Fingers must be kept out of two gear meshes under a pallet truck's steering seat. Positions are from the steering axis, depths from the seat's underside. The large gear has a tip radius of 117, its teeth lie 9 to 31 mm down, and its neck below them has a radius of 104. A pinion of 28.5 tip radius stands at (0, 139.5), its shaft ending 34 mm down; a measuring gear of 24 tip radius stands at (82.9, 106.5). M5 threads in the seat at (±44, 126) are free for fixing. A chassis plate stands at y = 175. There is no load but a hand's push, some grease, and no money for tooling at 200 a year.

The guard is a cup that hangs from the seat, open at the top and closed below the gears. Printing suits it: the pockets follow three gears, and a mould would never pay at 200 a year. It stands on its floor while printing, so the pockets need no support. PETG is tough and withstands grease.

It is 38 deep with a 2 mm floor, whose inner face is 36 down, 2 below the pinion's shaft. The floor runs in under the large gear's teeth to within 3 mm of the neck, so a finger cannot come up into the mesh. From above, a slot 9 mm high stays open between the large gear and the seat beyond both ends of the guard, and ISO 13857 asks for 80 mm behind such a slot. A cup that ended beside the two small gears would leave the meshes only 40 mm in. So the wall and floor run on round the large gear at each end, in an arm about 45 mm long, and a finger has at least 84 mm to go. The arms keep the guard's full height, so they too print without support. They end before the large gear is at its widest, so the guard still slides on from the side. Inside, the walls stay 2.5 mm from the pinion and 3 from the other two gears.

The screw holes stand beside the pinion's pocket, where the print stays solid over its full height. The long M5 screws therefore clamp columns, not thin walls. The outside ends at y = 172.5, short of the chassis plate.

CAD program (CadQuery, mm):

```python
"""Pinion guard. A cup round the steering pinion and the measuring gear that shuts their nips from below and from outside; its top lies on z = 0."""

import math
import cadquery as cq

CLEAR = {3: 3.4, 4: 4.5, 5: 5.5, 6: 6.6, 8: 9, 10: 11}  # ISO 273, medium
SIDES = (-1, 1)  # toward -x, toward +x
MODULE = 3
RING_TEETH = 76
STEER_TEETH = 17
RING_NECK_D = 208
STEER_Y = MODULE * (RING_TEETH + STEER_TEETH) / 2
STEER_LOBE = 33
GAUGE_TEETH = 14
GAUGE_ANGLE = 90 - 8 * 360 / RING_TEETH
GUARD_H, GUARD_HALF, GUARD_END, GUARD_WALL, GUARD_GAP, GUARD_SCREWS = 38, 56, 40, 2, 3, [(s * 44, 126) for s in SIDES]
GUARD_ARMS = (3, 140)  # angles at which its arms round the large gear end: the meshes lie more than 80 behind the slot over that gear, by ISO 13857


def polar(radius, angle, centre=(0, 0)):
    return (centre[0] + radius * math.cos(math.radians(angle)), centre[1] + radius * math.sin(math.radians(angle)))


GAUGE_AT, GAUGE_TIP = polar(MODULE * (RING_TEETH + GAUGE_TEETH) / 2, GAUGE_ANGLE), MODULE * (GAUGE_TEETH + 2) / 2
RING_TIP = MODULE * (RING_TEETH + 2) / 2

inside, gauge = STEER_LOBE - GUARD_WALL, GAUGE_TIP + GUARD_GAP
front = GAUGE_AT[0] + gauge + GUARD_WALL
rim = RING_TIP + GUARD_GAP + GUARD_WALL  # outside of the arms

sector = (
    cq.Workplane("XY")
    .polyline([(0, 0), *[polar(2 * rim, angle) for angle in (GUARD_ARMS[0], 90, GUARD_ARMS[1])]])
    .close()
    .extrude(-GUARD_H)
)
block = (
    cq.Workplane("XY", origin=(-GUARD_HALF, GUARD_END, -GUARD_H))
    .box(front + GUARD_HALF, STEER_Y - GUARD_END, GUARD_H, centered=False)
    .edges("|Z and >X and >Y")
    .fillet(STEER_LOBE)
    .edges("|Z and <X and >Y")
    .fillet(10)
)
lobe = cq.Workplane("XY").moveTo(0, STEER_Y).circle(STEER_LOBE).extrude(-GUARD_H)

guard = (
    cq.Workplane("XY")
    .circle(rim)
    .extrude(-GUARD_H)
    .intersect(sector)
    .union(block)
    .union(lobe)
    .moveTo(0, 0)
    .circle(RING_NECK_D / 2 + GUARD_GAP)
    .cutBlind(-GUARD_H)
    .pushPoints(GUARD_SCREWS)
    .circle(CLEAR[5] / 2)
    .cutBlind(-GUARD_H)
)

# room for the large gear, the steering pinion and the measuring gear
depth = GUARD_H - GUARD_WALL
guard = (
    guard.moveTo(0, 0)
    .circle(RING_TIP + GUARD_GAP)
    .cutBlind(-depth)
    .moveTo(0, STEER_Y / 2)
    .slot2D(STEER_Y + 2 * inside, 2 * inside, 90)
    .cutBlind(-depth)
    .moveTo(GAUGE_AT[0], GAUGE_AT[1] / 2)
    .slot2D(GAUGE_AT[1] + 2 * gauge, 2 * gauge, 90)
    .cutBlind(-depth)
)

result = guard
```
